This part holds one near corner of a seeder's head at a height set by hand. Take the axis of a fixed 16 mm upright post as datum. The head's side plate is 6 mm thick, and its nearer face stands 15 mm from that axis. It has two 6.6 mm holes on the post's centreline, 24 mm apart, one above the other.

The operator loosens the part, slides it along the post and locks it again with a spanner, reaching in parallel to the plate. It must then hold 60 N up or down without slipping and keep the plate upright. It is handled with wet hands among compost and splashes. Forty a year.

The plate's distance sets the section: 30 mm square bar puts a flat face 15 mm from the post. Mild steel takes the threads, and nickel plating keeps off rust.

The bore is reamed to 16.1 mm, which slides on the post with little tilt over a length of 48 mm. Both mouths are chamfered. One M6 screw enters at mid-height, parallel to the plate's face. Tightened to 3 N m it presses with about 3 / (0.2 x 0.006) = 2,500 N. Friction of 0.15 at its tip and at the opposite wall holds 750 N, against 60.

Two more M6 threads, 12 mm above and below the middle, take the plate. The wall there is 6.95 mm thick, so a 12 mm screw through the 6 mm plate stops about 1 mm short of the post. Turning the bore and the conical crowns in the lathe also removes the sharp corners at the block's ends, which hands would meet.

The part in OpenSCAD (millimetres):

```openscad
// Clamp block. Square bar with turned crowns. The plate is screwed to its +Y face; the clamp screw enters from +X.

$fn = 96;

eps = 0.01;
SIDES = [-1, 1];
LEAD_IN = 0.5;
BLOCK_W = 30;
BLOCK_H = 48;
BLOCK_BORE = 16.1;
BLOCK_CROWN_D = 26;
BLOCK_CROWN_H = 9;
BLOCK_SCREW_D = 6;
BLOCK_SCREW_ZS = [-12, 12];

top = BLOCK_H / 2;
slope = BLOCK_CROWN_H;

// The chamfer at the mouth of a bore.
module lead_in(d) {
    translate([0, 0, -eps])
        cylinder(h = 2 * LEAD_IN + eps, r1 = d / 2 + LEAD_IN + eps, r2 = d / 2 - LEAD_IN);
}

// A body about Z through steps of [diameter, z].
module turned(steps) {
    rotate_extrude()
        polygon(concat(
            [[0, steps[0][1]]],
            [for (s = steps) [s[0] / 2, s[1]]],
            [[0, steps[len(steps) - 1][1]]]
        ));
}

difference() {
    intersection() {
        cube([BLOCK_W, BLOCK_W, BLOCK_H], center = true);
        turned([
            [BLOCK_CROWN_D, -top],
            [BLOCK_CROWN_D + 2 * slope, slope - top],
            [BLOCK_CROWN_D + 2 * slope, top - slope],
            [BLOCK_CROWN_D, top]
        ]);
    }

    cylinder(h = BLOCK_H + 2 * eps, d = BLOCK_BORE, center = true);
    for (s = SIDES)
        translate([0, 0, s * top])
            rotate([s > 0 ? 180 : 0, 0, 0])
                lead_in(BLOCK_BORE);

    rotate([0, 90, 0])
        cylinder(h = BLOCK_W, d = BLOCK_SCREW_D);
    for (z = BLOCK_SCREW_ZS)
        translate([0, 0, z])
            rotate([-90, 0, 0])
                cylinder(h = BLOCK_W, d = BLOCK_SCREW_D);
}
```
